Design the sheet from which the core of a flywheel magneto stator is stacked. The core carries alternating flux from the flywheel's magnets through twelve wound teeth.

- Flywheel: 12 poles on a 106.6 mm bore; running gap 0.8 mm.
- Flux: about 60 µWb a tooth, at up to 500 Hz, returning through both neighbours.
- Stack height 13 mm, between end plates.
- From the bore's centre, one tooth at 0°: spigot 43 mm; M6 bolts at radius 27, at ±55° and 180°; 4.8 mm dowel holes at radius 28, ±127°; 2.5 mm rivets at radius 27, at -30°, ±90° and ±150°.
- Coils need the space between radii 35 and 49.5. The winding needle needs 7 mm between neighbouring tips after 1.3 mm of insulation on each side.
- Sheets must be insulated from each other at 180 °C.
- Enough sheets for 20,000 stacks a year.

At 500 Hz eddy loss matters, and it grows with the square of the thickness: 1 mm sheets would lose four times as much as 0.5 mm ones. I use 0.5 mm M400-50A strip that comes with its insulating film. Twenty-six sheets make the stack, so 520,000 a year justify a progressive die, which pierces all holes in one stroke and then blanks the outline.

Steel is placed by flux. The 5 mm tooth carries 60 µWb / 65 mm² = 0.92 T. The ring, 68 mm outside, carries half of that each way; outside a bolt hole 3.8 mm remains, at 0.6 T. Each shoe is 16.4 mm wide and 1.9 mm thick, and its overhang carries about a third of the flux at 0.85 T.

The outside diameter is 105 mm for the gap. Neighbouring shoes stay 10 mm apart, which leaves the needle its way after coating. Tooth roots are rounded 0.8 mm and the corners under the shoes 0.5 mm.

The model, in FreeCAD:

```python
"""Lamination."""

import math
import FreeCAD as App
import Part
from FreeCAD import Vector

TEETH, CORE_D, RING_D, BORE_D = 12, 105, 68, 43
SHANK_W, SHOE_W, SHOE_T, ROOT_FILLET = 5, 16.4, 1.9, 0.8
SHEET_T = 0.5
BOLT_D, BOLT_R, BOLT_ANGLES = 6.4, 27, (55, 180, -55)  # for M6 bolts; uneven, so that the stator fits one way only
DOWEL_D, DOWEL_R, DOWEL_ANGLES = 4.8, 28, (127, -127)
RIVET_HOLE = 2.6
RIVET_ANGLES, CLIP_ANGLE = (-30, -90, 150, 90), -150  # on the bolt circle; the rivet at CLIP_ANGLE also holds a clip for the stator's leads


def polar(r, angle):
    return Vector(r * math.cos(math.radians(angle)), r * math.sin(math.radians(angle)), 0)


def core_holes():
    """(diameter, centre) of the holes in the ring."""
    return [(BORE_D, Vector(0, 0, 0)), *((BOLT_D, polar(BOLT_R, a)) for a in BOLT_ANGLES), *((DOWEL_D, polar(DOWEL_R, a)) for a in DOWEL_ANGLES),
            *((RIVET_HOLE, polar(BOLT_R, a)) for a in (*RIVET_ANGLES, CLIP_ANGLE))]


def upright_edges(shape):
    return [e for e in shape.Edges if abs(e.Vertexes[0].Z - e.Vertexes[-1].Z) > 0.01]


def edge_radius(edge):
    """Distance of an upright edge from the Z axis."""
    return math.hypot(edge.CenterOfMass.x, edge.CenterOfMass.y)


def toothed_ring(tooth, thickness):
    ring = Part.makeCylinder(RING_D / 2, thickness)
    teeth = [tooth.rotated(Vector(0, 0, 0), Vector(0, 0, 1), i * 360 / TEETH) for i in range(TEETH)]
    ring = ring.multiFuse(teeth).removeSplitter()
    roots = [e for e in upright_edges(ring) if abs(edge_radius(e) - RING_D / 2) < 0.01]
    ring = ring.makeFillet(ROOT_FILLET, roots)
    for d, centre in core_holes():
        ring = ring.cut(Part.makeCylinder(d / 2, thickness, centre))
    return ring


def make_lamination(thickness=SHEET_T):
    outer_r, inner_r = CORE_D / 2, CORE_D / 2 - SHOE_T
    shank_angle = math.degrees(math.asin(SHANK_W / 2 / inner_r))
    tip_angle = math.degrees(math.asin(SHOE_W / 2 / inner_r))
    outer_angle = math.degrees(math.asin(SHOE_W / 2 / outer_r))
    mid_angle = (shank_angle + tip_angle) / 2
    foot_1, foot_2 = Vector(BORE_D / 2, -SHANK_W / 2, 0), Vector(BORE_D / 2, SHANK_W / 2, 0)
    outline = [
        Part.LineSegment(foot_1, polar(inner_r, -shank_angle)),
        Part.Arc(polar(inner_r, -shank_angle), polar(inner_r, -mid_angle), polar(inner_r, -tip_angle)),
        Part.LineSegment(polar(inner_r, -tip_angle), polar(outer_r, -outer_angle)),
        Part.Arc(polar(outer_r, -outer_angle), Vector(outer_r, 0, 0), polar(outer_r, outer_angle)),
        Part.LineSegment(polar(outer_r, outer_angle), polar(inner_r, tip_angle)),
        Part.Arc(polar(inner_r, tip_angle), polar(inner_r, mid_angle), polar(inner_r, shank_angle)),
        Part.LineSegment(polar(inner_r, shank_angle), foot_2),
        Part.LineSegment(foot_2, foot_1),
    ]
    tooth = Part.Face(Part.Wire([g.toShape() for g in outline])).extrude(Vector(0, 0, thickness))
    corners = [e for e in upright_edges(tooth) if RING_D / 2 < edge_radius(e) < (CORE_D - SHOE_T) / 2]
    tooth = tooth.makeFillet(SHEET_T, corners)
    return toothed_ring(tooth, thickness)


result = make_lamination()
Part.show(result)
```
